This plate closes the body of a six-armed aircraft and carries its electronics. Datum: body centre, arm 1 along +x, the others every 60°.

- Each arm root has four M4 threads at 128 and 158 mm out, 19 mm either side of the arm's line. A second plate lies 44 mm below. At full thrust each root pushes inward on this plate with 2.1 kN.
- Six M3 standoffs at radius 95, midway between arms.
- Four rubber mounts with 8 mm necks at x ±42, y ±42.
- Two radio units on M3 screws from below, at x ±92, y ±27.
- Leads rise within 38 mm of the centre, and hands reach in there for service.
- A cover surrounds it. Between the arms, blocks inside the cover begin 149 mm from the centre. Over each arm the cover has an opening 61 mm wide, through which the plate may pass.

We need 200 a year. Our deburring trough can't take a piece this large.

The load lies in the plane of the plate, so a flat sheet does the job. I cut it by laser from 2 mm 6061-T6. Across an arm's pair of M4 holes the section is (60 - 2 x 4.5) x 2 = 102 mm², and 2.1 kN gives 21 MPa.

The outline is a hexagon, 143 mm from centre to flat, which leaves 6 mm to the cover's blocks. Six tongues 60 mm wide run out to 170 mm over the arms, so the outer root screws at 158 mm have metal round them, and each tongue passes the 61 mm opening. The corners are rounded by 3 mm.

A 90 mm hole in the middle passes the leads with 7 mm to spare all round and lets fingers in. As the plate can't be tumbled, the outline and this hole get a 0.3 mm chamfer on both faces on the mill, for the sake of hands and leads. Screw holes are 4.5 and 3.4 mm; the mounts' holes are 8 mm. They get the same 0.3 mm chamfer on both faces, because the laser's sharp edges would cut the rubber necks. The plate is anodised black.

The part in build123d (millimetres):

```python
"""Top plate."""

from build123d import *

ARMS = 6
ARM_STEP = 360 // ARMS
CLEAR = {2.5: 2.9, 3: 3.4, 4: 4.5, 6: 6.4}
TOP_T = 2
PLATE_ARM_R = 170
PLATE_EDGE = 0.3  # the outline, the access opening and the mounts' holes are chamfered on both faces
TOP_SKIRT_R, TONGUE_W, ACCESS_D = 143, 60, 90  # top plate
STANDOFF_R = 95
INSERT_R = 122
INSERT_L = 44
INSERT_SCREWS = [(x, y) for x in (6, INSERT_L - 8) for y in (-19, 19)]
MOUNT_AT = 42
MOUNT_NECK = 8
MODULE_X = 92
MODULE_SCREW_Y = 27
SIDES = (-1, 1)


def turned(point, about, angle):
    p = (Vector(*point) - Vector(*about)).rotate(Axis.Z, angle) + Vector(*about)
    return p.X, p.Y


def polar(r, angle):
    return turned((r, 0), (0, 0), angle)


ROOT_SCREWS = [turned((INSERT_R + x, y), (0, 0), k * ARM_STEP) for k in range(ARMS) for x, y in INSERT_SCREWS]
STANDOFFS = [polar(STANDOFF_R, (k + 0.5) * ARM_STEP) for k in range(ARMS)]
MOUNTS = [(side * MOUNT_AT, way * MOUNT_AT) for way in SIDES for side in SIDES]
MODULE_SCREWS = [(side * MODULE_X, way * MODULE_SCREW_Y) for side in SIDES for way in SIDES]

with BuildPart() as plate:
    with BuildSketch() as plan:
        RegularPolygon(TOP_SKIRT_R, ARMS, major_radius=False)  # clears the canopy's blocks
        with PolarLocations(0, ARMS):
            Rectangle(PLATE_ARM_R, TONGUE_W, align=(Align.MIN, Align.CENTER))
        fillet(plan.vertices(), 3)
        Circle(ACCESS_D / 2, mode=Mode.SUBTRACT)
        for spots, d in ((ROOT_SCREWS, CLEAR[4]), (MOUNTS, MOUNT_NECK), (STANDOFFS + MODULE_SCREWS, CLEAR[3])):
            with Locations(*spots):
                Circle(d / 2, mode=Mode.SUBTRACT)
    extrude(amount=TOP_T)
    rims = [wire for face in plate.faces().filter_by(Plane.XY) for wire in (face.outer_wire(), *face.inner_wires().sort_by(SortBy.LENGTH)[-1 - len(MOUNTS):])]  # the access opening and the mounts' holes are the longest
    chamfer([edge for rim in rims for edge in rim.edges()], PLATE_EDGE)

result = plate.part
```
